The driven link of a robot gripper: it turns on the frame and carries one finger. Datum: the frame pivot, with x toward the finger's pivot and y outward.

- Frame pivot: a Ø6 shaft fixed in the link, turning in bushes whose flanges are 18.2 mm apart.
- Finger pivot at x = 55: a Ø5 pin through a finger 8 mm wide, which reaches 8 mm back from it.
- A tooth sector, 8 mm wide, sits on the frame shaft and drives the link by a Ø4 pin at (14, 4.9). It reaches x = 17.4.
- A second link, 9 mm wide with Ø11 eyes, runs parallel on the inner side. Its centre line comes as near as 12.8 mm when the gripper is shut.
- Loads: 2 N m from the sector, about 170 N of push along the link, 36 N across it at the finger.
- Swings 48°, beside people's hands.
- 1,600 a year.

Sector and finger both need holding from two sides, so the link is a bar 18 mm thick with a fork at each end. The slots are 8.2 mm wide and leave cheeks of 4.9 mm. The root slot ends at x = 21, 3.6 mm past the sector, and the finger's starts at x = 45. Between them the bar is solid and ties the cheeks together.

It is milled from 6061-T6 and black anodised, with the pivot holes finished together so that the finger stays parallel.

The bar is 12 mm wide and bows outward by 13 mm. A straight one would pass the parallel link with 2.3 mm to spare, 1.3 mm at its eye, and could nip skin; the bow opens that to about 14 mm at the bend. It does nothing at the finger's pivot: there the link's round end still closes on the parallel link from 9.7 mm to 2.3 mm, and can nip skin. A disc on the finger pin, wide enough to cover that gap, would only make shears: its rim crosses the parallel link's edge and runs in under the gripper's cover. So the cure is asked of the drive's designer: the drive may close the fingers with no more than 0.5 N m, even on one sector alone, until they stand still at the workpiece's set width, and must open them again if they stop sooner or run past it, as they do when the workpiece is missing. The gripper's board already reads what this takes, the motor's current and the fingers' opening, and the link keeps its shape. The drive has neither the limit nor the reopening so far, and until it has both, the gripper may not work beside hands. The gap closes by 10.4 mm per radian where it is 8 mm wide and by 16.9 mm at its narrowest, so caught skin takes 481 N and 296 N from the drive's peak of 5 N m, and 48 N and 30 N within the limit. Whether that still hurts is to be measured on the gripper, as force and as pressure.

The bow costs some bending. At x = 21 the push and the load across bend the link opposite ways; even added up, 170 N × 7.4 mm + 36 N × 34 mm is only 2.5 N m; on the cheeks' 235 mm³ that is 11 N/mm², which the alloy carries easily.

CAD program (CadQuery, mm):

```python
"""Knuckle."""

import math

import cadquery as cq

LINK_LENGTH = 55
DRIVE_PIN = (14, 4.9)
LINK_WIDTH = 18
FORK = 8.2
KNUCKLE_ELBOW = (37, 13)
KNUCKLE_BAR = 12
KNUCKLE_FORKS = (21, 45)
PIVOT_D = 6
FINGER_PIN = 5


def knuckle_outline():
    knuckle = cq.Workplane("XY")
    for end in ((0, 0), (LINK_LENGTH, 0)):
        dx, dy = KNUCKLE_ELBOW[0] - end[0], KNUCKLE_ELBOW[1] - end[1]
        bar = (
            cq.Workplane("XY", origin=(0, 0, -LINK_WIDTH / 2))
            .center(end[0] + dx / 2, end[1] + dy / 2)
            .slot2D(math.hypot(dx, dy) + KNUCKLE_BAR, KNUCKLE_BAR, math.degrees(math.atan2(dy, dx)))
            .extrude(LINK_WIDTH)
        )
        knuckle = knuckle.union(bar)
    inner_corner = (KNUCKLE_ELBOW[0] - 1, KNUCKLE_ELBOW[1] - 7, 0)
    return knuckle.edges("|Z").edges(cq.selectors.NearestToPointSelector(inner_corner)).fillet(6)


def forked_link(shape, forks):
    """A link with a slot in each end, for the tooth sector and for the finger."""
    slots = (
        cq.Workplane("XY")
        .pushPoints([(forks[0] - 20, 0), (forks[1] + 20, 0)])
        .box(40, 60, FORK)
    )
    return (
        shape.cut(slots)
        .faces(">Z").workplane(origin=(0, 0, 0))
        .hole(PIVOT_D)
        .faces(">Z").workplane(origin=(LINK_LENGTH, 0, 0))
        .hole(FINGER_PIN)
    )


knuckle = (
    forked_link(knuckle_outline(), KNUCKLE_FORKS)
    .faces(">Z").workplane(origin=(*DRIVE_PIN, 0))
    .hole(4)
)

result = knuckle
```
